- Job: carries one end of the table's guide bed inside the base of a bench dispensing robot, and holds the edge of the sheet deck round it.
- Datum: top of the floor plate, on the machine's centreline.
- Bed: 92 mm wide, flat back 78 mm up. The rails on it, which bring the load, are centred 28.5 mm either side.
- Deck: 1.5 mm sheet, underside 104.5 mm up, with a slot 122 mm wide round the bed. It slides in from the front and must come out again with the bed in place.
- Two guard strips lie over the deck's edges, 0.3 mm clear of it, and need a seat about 55 mm either side.
- Load: up to 170 N down. A full-speed run into the end stops gives about 750 N along the bed, shared by two supports.
- Indoors, dry. 600 a year.

The bed, the deck and the guards each need their own height, so one plate on edge provides all three. It is 6061 plate, 12 mm thick and 136 mm wide, milled and anodised.

A cradle 100 mm wide takes the bed with 4 mm either side. Beside it two horns rise through the deck's slot with 1 mm to spare and end at 106.3 mm. The guards are screwed to them, and the deck slides between guard and ledge with 0.3 mm of play.

In a hard stop each support takes 375 N at 78 mm. A 70 × 40 mm window leaves 66 mm of width: 375 × 78 / (66 × 12² / 6) = 18 MPa, which is little for this alloy.

M6 threads in the foot take bolts from below. One reamed hole and one slot locate it on two floor dowels, and a third dowel sets the bed.

CAD program (OpenSCAD, mm):

```openscad
// Y support.

$fn = 96;
eps = 0.01;

BASE_H = 116;
FOOT_H = 15;
SHEET = 1.5;  // covers and panels
DECK_Z = FOOT_H + BASE_H;
FLOOR_T = 10;
FLOOR_Z = FOOT_H + FLOOR_T;
DECK_SLOT_W = 122;
DECK_PLAY = 0.3;
DOWEL_D = 5;
DOWEL_L = 12;
DOWEL_LEAD = 0.4;
DOWEL_SLOT_W = DOWEL_D + 0.03;  // a sliding fit across,
DOWEL_SLOT_PLAY = 0.5;          // and so much room each way along it
DOWEL_HOLE = DOWEL_L / 2 + 0.5;
GAUGE = 57;
BED_BACK = -20;
Y_SEAT_Z = 123;
SUPPORT_W = 136;
SUPPORT_T = 12;
CRADLE_W = 100;
CRADLE_R = 3.5;
BED_DOWEL_X = -15;
FLOOR_DOWEL_X = 20;

ledge = DECK_Z - SHEET - FLOOR_Z;
top = DECK_Z + DECK_PLAY - FLOOR_Z;
cradle = Y_SEAT_Z + BED_BACK - FLOOR_Z;
horn = DECK_SLOT_W / 2 - 1;

function pitch(size) = lookup(size, [[3, 0.5], [4, 0.7], [5, 0.8], [6, 1]]);

module rounded(width, depth, radius) {
    offset(r = radius)
        square([width - 2 * radius, depth - 2 * radius], center = true);
}

// A hole that goes down from the origin.
module bore(d, depth) {
    translate([0, 0, -depth])
        cylinder(d = d, h = depth + eps);
}

// A blind tapped hole, with the tap drill's run-out; grip is the way from under the screw's head to the thread.
module tapped(size, length, grip) {
    depth = ceil(2 * (length - grip + 1.5 * pitch(size))) / 2;
    bore(size, depth);
    bore(size - pitch(size), depth + 2 * pitch(size));
}

// Reamed H7, or milled as a slot with play each way along x, with a lead-in.
module dowelled(d, depth, play = 0) {
    hull()
        for (x = [-play, play])
            translate([x, 0, 0])
                bore(d, depth);
    hull()
        for (x = [-play, play])
            translate([x, 0, -DOWEL_LEAD])
                cylinder(r1 = d / 2, r2 = d / 2 + DOWEL_LEAD + eps, h = DOWEL_LEAD + eps);
}

module profile() {
    difference() {
        union() {
            translate([-SUPPORT_W / 2, 0])
                square([SUPPORT_W, ledge]);
            translate([-horn, 0])
                square([2 * horn, top]);
        }
        translate([0, top])
            rounded(CRADLE_W, 2 * (top - cradle), CRADLE_R);
        translate([0, 38])
            rounded(70, 40, 8);
    }
}

difference() {
    rotate([90, 0, 0])
        linear_extrude(SUPPORT_T, center = true)
            profile();

    for (s = [-1, 1]) {
        // support bolts, from below
        translate([s * 45, 0, 0])
            rotate([180, 0, 0])
                tapped(6, 25, FLOOR_T);
        // bed screws: they lie under the rails, in the ribs
        translate([s * GAUGE / 2, 0, cradle])
            tapped(4, 25, -BED_BACK - 5);
        // guard screws
        translate([s * (CRADLE_W / 2 + 5), 0, top])
            tapped(4, 10, SHEET);
    }

    translate([BED_DOWEL_X, 0, cradle])
        dowelled(DOWEL_D, DOWEL_HOLE);

    // The second floor pin sits in a slot that points at the first: it clocks them, and leaves the pins' distance free.
    translate([-FLOOR_DOWEL_X, 0, 0])
        rotate([180, 0, 0])
            dowelled(DOWEL_D, DOWEL_HOLE);
    translate([FLOOR_DOWEL_X, 0, 0])
        rotate([180, 0, 0])
            dowelled(DOWEL_SLOT_W, DOWEL_HOLE, DOWEL_SLOT_PLAY);
}
```
